Mud builds up on the 170 x 50 mm tyre of a trailing caster until it jams under the fork, whose crown clears the tread by 8 mm, so something has to strip it off as the tread rises behind the wheel. The fork's legs are 70 mm apart over their outer faces and offer the M8 wheel bolt and, 6 mm behind and 14 mm below it, an M4 thread in each leg. A caught stone can push up with 300 N; the part works in mud and wet grass, and 400 are needed a year.

The scraper must leave less mud than the crown's 8 mm gap. Its blade stands 89 mm behind the wheel bolt, 4 mm from the tread, and reaches from axle height to 19 mm above it, where the tread carries mud upward.

One strip of 2 mm S235 forms the blade and both arms. It is laser-cut, its two corners are rolled to 16 mm, and it is powder coated. The arms lie against the outsides of the legs. The wheel bolt holds them, and an M4 screw on each side stops them from turning.

With 300 N on the blade, the lever to the arms' narrow part is 49 mm. Two arms, 2 mm thick and 19 high, have 240 mm³ together, so they see about 61 MPa; S235 yields at 235.

CAD program (build123d, mm):

```python
"""Scraper. Wipes mud off the caster's tyre. The origin lies on the caster's swivel axis at the top of the fork, 40 ahead of the wheel bolt and 97 above it; x runs along the bolt, y to the rear, z up."""

from build123d import *

def seat(point, out, across=None):
    """The place of a part at point, with its z axis along out."""
    return Plane(point, x_dir=across, z_dir=out).location


LEFT, RIGHT = SIDES = (1, -1)
EX = Vector(1, 0, 0)
CLEAR = {2.5: 2.8, 3: 3.4, 4: 4.5, 5: 5.5, 6: 6.6, 8: 8.4, 12: 12.2}
SHEET = 2
STEEL_T = 4
CASTER_D = 170
TRAIL = 40
FORK_W = 62
FORK_TOP = 182
CASTER_AXLE = Vector(0, TRAIL, CASTER_D / 2 - FORK_TOP)
SCRAPER_SCREW = CASTER_AXLE + Vector(0, 6, -14)
SCRAPER_REACH, SCRAPER_H, SCRAPER_R = 89, 19, 16  # the blade passes 4 of mud, and the crown clears the tread by 8


def outline(plane, corners):
    """A sketch through corners (x, y), or (x, y, radius) where one is rounded."""
    with BuildSketch(plane) as sketch:
        Polygon(*[c[:2] for c in corners], align=None)
        for x, y, radius in (c for c in corners if len(c) == 3):
            fillet(sketch.vertices().sort_by_distance((x, y, 0))[0], radius)
    return sketch.sketch


def plate(plane, corners, thickness, mode=Mode.ADD):
    extrude(outline(plane, corners), amount=thickness, dir=plane.z_dir, mode=mode)


def oblong(x0, x1, y0, y1, radius=0):
    return [(x, y, radius) if radius else (x, y) for x, y in ((x0, y0), (x1, y0), (x1, y1), (x0, y1))]


def on(plane, point, radius=0):
    """A point as a corner in the plane's own coordinates."""
    local = plane.to_local_coords(Vector(point))
    return (local.X, local.Y, radius) if radius else (local.X, local.Y)


def fold(plane, a, b, thickness, angle, radius=0):
    """Bends the sheet along its edge a to b, upward for a positive angle; the sheet lies left of that edge. Gives the plane of the next leg, with y away from the bend."""
    a, b, up = plane.from_local_coords(a), plane.from_local_coords(b), plane.z_dir
    along, radius = (b - a).normalized(), radius or thickness
    hinge = Axis((a + b) / 2 + up * (thickness + radius if angle > 0 else -radius), -along if angle > 0 else along)
    revolve(Face(Wire.make_polygon([a, b, b + up * thickness, a + up * thickness])), hinge, abs(angle))
    arm, across, up = (v.rotate(hinge, abs(angle)) for v in ((a + b) / 2 - hinge.position, -along, up))
    return Plane(hinge.position + arm, x_dir=across, z_dir=up)


def pierce(places, diameter, reach=9):
    """Round holes along z of each place, reach to either side of it."""
    with Locations(*places):
        Cylinder(diameter / 2, 2 * reach, mode=Mode.SUBTRACT)


axle, screw, half = CASTER_AXLE, SCRAPER_SCREW, FORK_W / 2 + STEEL_T - SCRAPER_R
blade, low, high = Plane.XZ.offset(-axle.Y - SCRAPER_REACH - SHEET), axle.Z, axle.Z + SCRAPER_H
start = axle.Y + SCRAPER_REACH - SCRAPER_R
corners = ((start, low, 0), (start, high, 0), (axle.Y + 40, high, 80), (axle.Y - 12, axle.Z + 10, 9), (axle.Y - 8, screw.Z - 11, 9), (screw.Y + 18, screw.Z - 11, 10), (axle.Y + 40, low, 20))
with BuildPart() as part:
    plate(blade, oblong(-half, half, low, high), SHEET)
    for side in SIDES:
        arm = fold(blade, *[(side * half, low), (side * half, high)][::side], SHEET, 90, SCRAPER_R)
        plate(arm, [on(arm, (0, y, z), r) for y, z, r in corners], SHEET)
    pierce([seat(axle, EX)], CLEAR[8], FORK_W)
    pierce([seat(screw, EX)], CLEAR[4], FORK_W)

result = part.part
```
